Every prosthetic hand of this type has 14 small linkage joints that share one pin, so 14,000 pins are needed a year. In each joint a middle tongue, 2.0 to 2.6 mm thick with a reamed 2.0 mm eye, holds the pin fast, and a fork 5.4 to 6.0 mm wide over its cheeks turns on the pin's ends in 2.06 mm eyes, or slides on them in a 2.1 mm slot. The pin goes in from the side, through one cheek first. In a finger the parts beside it leave 8.2 mm. The worst pull is 700 N, and the joints are greased but not sealed.

A head or a clip would take width at 14 joints, so the pin holds itself in the middle. A knurl 1.8 mm long and 2.05 mm in diameter bites into the tongue's 2.0 mm eye, yet still passes the 2.06 mm eye of the cheek on the way in. It is shorter than the thinnest tongue, so it never reaches the running faces.

On both sides the journals are ground to 1.99 mm, which gives 0.07 mm of play in the eyes. At 6 mm the pin covers the full width of the widest fork. It is solid: two shear planes of 3.1 mm² carry 700 N at 113 MPa.

At 14,000 a year cold heading forms the blank from wire with hardly any waste. Stainless 420 is knurled while soft, then hardened and ground, for wear in joints that sweat and dirt can reach.

CAD program (FreeCAD, mm):

```python
"""Link pin."""

import FreeCAD as App
import Part
from FreeCAD import Vector

PIN_JOURNAL = 1.99
PIN_KNURL = 2.05
KNURL_L = 1.8
LINK_PIN_L = 6
PLAY = 0.1


def pin_profile(length):
    r, knurl, end = PIN_JOURNAL / 2, KNURL_L / 2, length / 2
    half = [(PIN_KNURL / 2, knurl - PLAY), (r, knurl), (r, end - 0.3), (r - PLAY, end)]
    return [(radius, -z) for radius, z in half[::-1]] + half


length = LINK_PIN_L
profile = [(0, -length / 2), *pin_profile(length), (0, length / 2)]

points = [Vector(x, 0, z) for x, z in profile]
face = Part.Face(Part.makePolygon(points + points[:1]))

result = face.revolve(Vector(0, 0, 0), Vector(0, 0, 1), 360)
Part.show(result)
```
